This part joins the left arm of a spraying drone to the frame and forms the fixed half of its fold hinge.

Datum: the hinge's centre. The arm points outward and rises 4 degrees; the hinge axis is square to it.

- Frame: two level plates, 60 mm apart, from 51 mm inboard. The middle of the gap lies 3.3 mm below the datum. Room between them: to 110 mm inboard, 30 mm toward the nose, 24 mm toward the tail.
- Arm end: 48 mm round, 45.9 mm high, on two 10 mm pins, above and below. Their bushes are 12 mm outside with 1 mm flanges. It swings 70 degrees toward the tail.
- A lock sleeve, bore 59.1 mm, slides 10 mm over the part and seats 33 mm outboard.
- A plunger, M8 × 0.75, locks the folded arm from below, 5.8 mm inboard and 16 mm toward the nose.
- Five leads and hoses, 21 mm wide together, pass through the middle.
- Thrust: 140 N up, 655 mm outboard.
- 1,500 a year.

The part needs a fork outside, a hollow box inside and a 4 degree kink between them. Investment casting in A356 gives all three, and milling finishes only the faces and bores that fit.

The fork's slot is 48 mm high: 45.9 for the arm, two 1 mm flanges and 0.1 of play. That leaves 6 mm cheeks for the bushes. A 5 mm web closes the nose side and stops the open arm; the tail side stays open for the swing. Two noses, 10 mm long and cut round to 59 mm, enter the sleeve.

The tail is a box 38 mm wide that reaches 100 mm inboard. Thrust bends it with 140 N × 0.73 m = 102 N m, or 1.65 kN in each plate. Two 5 mm dowels per plate take this at 42 MPa in shear; four M4 screws per plate hold the box against it. A 28 mm hole through the wall between fork and box passes the leads. Windows in the tail save weight.

The part in CadQuery (millimetres):

```python
"""Left root. The origin is the hinge's centre; x points outward along the arm, y toward the drone's tail, and z down."""

import math
import cadquery as cq

GAP = 60  # between the frame plates
SIDE_RISE = 4
FORK_Y = (-29, 19)  # closed side, open side
FORK_R, WEB_Y, SLOT_H, SLOT_R = 10, -24, 48, 6.5
NECK, SHOULDER, TAIL_END, TAIL_W, TAIL_WALL = 44, 48, 100, 38, 3
TAIL_WINDOW_X, TAIL_WINDOW_H = (-93, -51), 32  # through both side walls, to save weight
FORK_END, NOSE_END, NOSE_D, NOSE_W = 33, 43, 59, 28
WEB_SLOT_X, WEB_SLOT_Z, WEB_SLOT_W = (-34, 24), 11, 10
ROOT_SCREWS = [(x, y) for x in (-88, -62) for y in (-11, 11)]
ROOT_DOWEL_X = (-91, -58)
DOWEL_SEAT = 4.97
ROOT_BORE, CHEEK_HOLE, CHEEK_HOLE_X, TAIL_HOLE, TAIL_HOLE_X = 28, 20, -25, 18, -75
BUSH_OD = 12
STOW_R = 17
PLUNGER_THREAD = 8
SIDE_FOLD = 70  # the side arms come to lie along the hull, outside the rear hinges
BOTH = (-1, 1)


def stow_place(fold):
    """Where the hole in the knuckle's tail lies when the arm is folded."""
    return -STOW_R * math.cos(math.radians(fold)), -STOW_R * math.sin(math.radians(fold))


def tail_place(part, rise):
    """The root's tail lies level between the plates while its fork rises."""
    return part.rotate((-SHOULDER, 0, 0), (-SHOULDER, 1, 0), rise)


def holes(points, diameter):
    return cq.Workplane("XY").pushPoints(points).circle(diameter / 2).extrude(GAP, both=True)


def panel(x, height, y, depth):
    """A block from x[0] to x[1] with rounded corners, from y toward -y."""
    return (
        cq.Workplane("XZ", origin=(0, y, 0))
        .center((x[0] + x[1]) / 2, 0)
        .rect(x[1] - x[0], height)
        .extrude(depth)
        .edges("|Y")
        .fillet(SLOT_R)
    )


rise = -SIDE_RISE
top = GAP / 2
mitre = top * math.tan(math.radians(rise / 2))

# A box between the frame's plates
tail = (
    cq.Workplane("XZ")
    .polyline([(-TAIL_END, -top), (-SHOULDER + mitre, -top), (-SHOULDER - mitre, top), (-TAIL_END, top)])
    .close()
    .extrude(TAIL_W / 2, both=True)
)
tail_room = (
    cq.Workplane("YZ", origin=(-TAIL_END, 0, 0))
    .rect(TAIL_W - 2 * TAIL_WALL, SLOT_H)
    .extrude(TAIL_END - SHOULDER - 2)
    .edges("|X")
    .fillet(TAIL_WALL)
)
tail = (
    tail.cut(tail_room)
    .cut(panel(TAIL_WINDOW_X, TAIL_WINDOW_H, TAIL_W, 2 * TAIL_W))
    .cut(holes([(TAIL_HOLE_X, 0)], TAIL_HOLE))
    .cut(holes(ROOT_SCREWS, 4))
    .cut(holes([(x, 0) for x in ROOT_DOWEL_X], DOWEL_SEAT))
)

# a fork that is open to the side that the arm folds to
fork = (
    cq.Workplane("XZ", origin=(0, FORK_Y[1], 0))
    .polyline([(-SHOULDER - mitre, -top), (FORK_END, -top), (FORK_END, top), (-SHOULDER + mitre, top)])
    .close()
    .extrude(FORK_Y[1] - FORK_Y[0])
    .edges("|X and <Y")
    .fillet(FORK_R)
)

# two noses, over which the sleeve screws home
noses = (
    cq.Workplane("YZ", origin=(FORK_END, 0, 0))
    .circle(NOSE_D / 2)
    .extrude(NOSE_END - FORK_END)
    .faces(">X")
    .chamfer(0.4)
    .intersect(cq.Workplane("YZ", origin=(FORK_END, 0, 0)).rect(NOSE_W, GAP).extrude(NOSE_END - FORK_END))
)

fork_slot = panel((-NECK, NOSE_END + 30), SLOT_H, WEB_Y + GAP, GAP)
web_slots = (
    cq.Workplane("XZ", origin=(0, WEB_Y, 0))
    .pushPoints([(sum(WEB_SLOT_X) / 2, k * WEB_SLOT_Z) for k in BOTH])
    .slot2D(WEB_SLOT_X[1] - WEB_SLOT_X[0], WEB_SLOT_W)
    .extrude(10)
)
# The cables' way: a round hole through the fork's back wall
bore = cq.Workplane("YZ", origin=(-TAIL_END, 0, 0)).circle(ROOT_BORE / 2).extrude(TAIL_END + 3 - NECK)

result = (
    fork.union(tail_place(tail, rise))
    .union(noses)
    .cut(fork_slot)
    .cut(web_slots)
    .cut(tail_place(bore, rise))
    .cut(holes([(0, 0)], BUSH_OD))
    .cut(holes([(CHEEK_HOLE_X, 0)], CHEEK_HOLE))
    .cut(holes([stow_place(SIDE_FOLD)], PLUNGER_THREAD))
)
```
